Grippers and torches are bolted to this last turning part of a robot arm, and changed often.

- Tool side: ISO 9409-1-40-4-M6, so a 50 h8 spigot, a 25 H7 recess, four M6 on a 40 circle and a 6 H7 dowel hole on that circle.
- Robot side: a closed reducer output 35 across with six M3 threads on an 18 circle and, midway between two of them, a 3 mm dowel hole at radius 14.5. The tool's dowel hole lies opposite.
- The tool face must lie 12 in front of the reducer's output face, which is the datum. A fixed cap, with a lip seal that runs on the reducer's output, ends 3.5 behind that datum.
- Payload 6 kg, centred up to 80 ahead of the tool face and 50 off the axis; peak drive torque 18 N m.
- A 3 mm gauge pin enters from the side, 5 ahead of the datum and in line with the reducer's dowel hole, to set the zero.
- Workshop dust and splashes.
- Quantity: 300 a year.

Tools come and go on the same four threads, so I choose C45 over aluminium. It is turned, which keeps the 50 mm spigot, the 25 mm recess and the 35 mm seat for the reducer on one axis, then drilled.

The seat grips the reducer's output over 3 mm and stays 0.5 clear of the cap. The M6 threads are 8 deep and blind, with about 4 mm left under the drill's point, so no dirt gets through them. Dust and splashes still reach the 0.5 gap at the cap and the centre hole, but the cap's seal and the reducer's closed output stop them there.

The recess is 6 deep. Six M3 screws go in from its floor, with their heads sunk 3 mm so that a tool's centring boss can't touch them. At about 3.7 kN each and a friction of 0.12, they hold 6 × 3,700 × 0.12 × 0.009 = 24 N m against 18, and the dowel clocks the joint. The payload's centre lies up to 105 mm from the joint, and its 6.2 N m of tilt adds at most about 230 N to any screw.

A 10 mm hole through the centre and the side hole for the gauge pin complete it.

The part in CadQuery (millimetres):

```python
"""Tool flange."""

import math
import cadquery as cq

CHIP_ROOM, DRILL_POINT, JIG_POINT = 2, 140, 118  # pitches drilled past a blind thread; angle of the drill on the mill and in a jig
M6_PITCH, M6_TAP_DRILL, M3_CLEAR = 1, 5, 3.4

FLANGE_L = 90
LEAD_IN = 0.5
FIT = 0.03
WRIST_GAUGE_D = 3
SMALL_DOWEL = (3, 8)
REDUCER_OUTPUT, REDUCER_OUTPUT_Z, REDUCER_BOLT_PCD, REDUCER_DOWEL_Y = 35, 36, 18, -14.5
HEAD_NOSE_L = 42
TOOL_D, TOOL_RECESS, TOOL_RECESS_DEPTH, TOOL_PCD, TOOL_PILOT = 50, 25, 6, 40, 3  # ISO 9409-1-40-4-M6
TOOL_BORE = 10
TOOL_T = FLANGE_L - HEAD_NOSE_L - REDUCER_OUTPUT_Z


def blind_hole(size, depth, core, floor, angle):
    """A tool for a blind hole down from z = 0; threads are plain, at their major diameter."""
    r, c = size / 2, core / 2
    profile = cq.Workplane("XZ").moveTo(0, 1).lineTo(r, 1).lineTo(r, -depth).lineTo(c, -depth)
    if floor > depth:
        profile = profile.lineTo(c, -floor)
    tip = -floor - c / math.tan(math.radians(angle / 2))
    return profile.lineTo(0, tip).close().revolve(360, (0, 0), (0, 1)).val()


def drill(points, tool):
    """Puts the tool at every point of a workplane whose z axis points out of the metal."""
    return points.eachpoint(lambda place: tool.moved(place), True)


# (radius, height) along the outside and back through the bore, with every sharp edge chamfered
outer, pilot, bore, recess = (TOOL_D - FIT) / 2, REDUCER_OUTPUT / 2, TOOL_BORE / 2, TOOL_RECESS / 2
web_top = TOOL_T - TOOL_RECESS_DEPTH
flange = (
    cq.Workplane("XZ")
    .polyline([
        (outer - LEAD_IN, -TOOL_PILOT),
        (outer, -TOOL_PILOT + LEAD_IN),
        (outer, TOOL_T - LEAD_IN),
        (outer - LEAD_IN, TOOL_T),
        (recess + LEAD_IN, TOOL_T),
        (recess, TOOL_T - LEAD_IN),
        (recess, web_top),
        (bore + LEAD_IN, web_top),
        (bore, web_top - LEAD_IN),
        (bore, LEAD_IN),
        (bore + LEAD_IN, 0),
        (pilot, 0),
        (pilot, -TOOL_PILOT + LEAD_IN),
        (pilot + LEAD_IN, -TOOL_PILOT),
    ])
    .close()
    .revolve(360, (0, 0), (0, 1))
)

top = cq.Workplane("XY", origin=(0, 0, TOOL_T))
seat = cq.Workplane(cq.Plane(origin=(0, 0, 0), xDir=(1, 0, 0), normal=(0, 0, -1)))
side = cq.Workplane("XZ", origin=(0, -TOOL_D / 2, 5))
dowel_depth = SMALL_DOWEL[1] / 2 + 0.3

tool_screws = drill(
    top.polarArray(TOOL_PCD / 2, 45, 360, 4),
    blind_hole(6, 8, M6_TAP_DRILL, 8 + CHIP_ROOM * M6_PITCH, DRILL_POINT),
)
tool_dowel = drill(top.pushPoints([(0, TOOL_PCD / 2)]), blind_hole(6, 6, 5.8, 7, DRILL_POINT))
# drilled in a jig, and reamed to its floor
flange_dowel = drill(
    seat.pushPoints([(0, -REDUCER_DOWEL_Y)]),
    blind_hole(SMALL_DOWEL[0], dowel_depth, SMALL_DOWEL[0] - 0.2, dowel_depth, JIG_POINT),
)
flange_gauge = drill(
    side.pushPoints([(0, 0)]),
    blind_hole(WRIST_GAUGE_D, 3, WRIST_GAUGE_D - 0.2, 3, JIG_POINT),
)

result = (
    flange.cut(tool_screws)
    .cut(tool_dowel)
    .cut(flange_dowel)
    .cut(flange_gauge)
    .copyWorkplane(cq.Workplane("XY", origin=(0, 0, web_top)))
    .polarArray(REDUCER_BOLT_PCD / 2, 0, 360, 6)
    .cboreHole(M3_CLEAR, 6, 3)
)
```
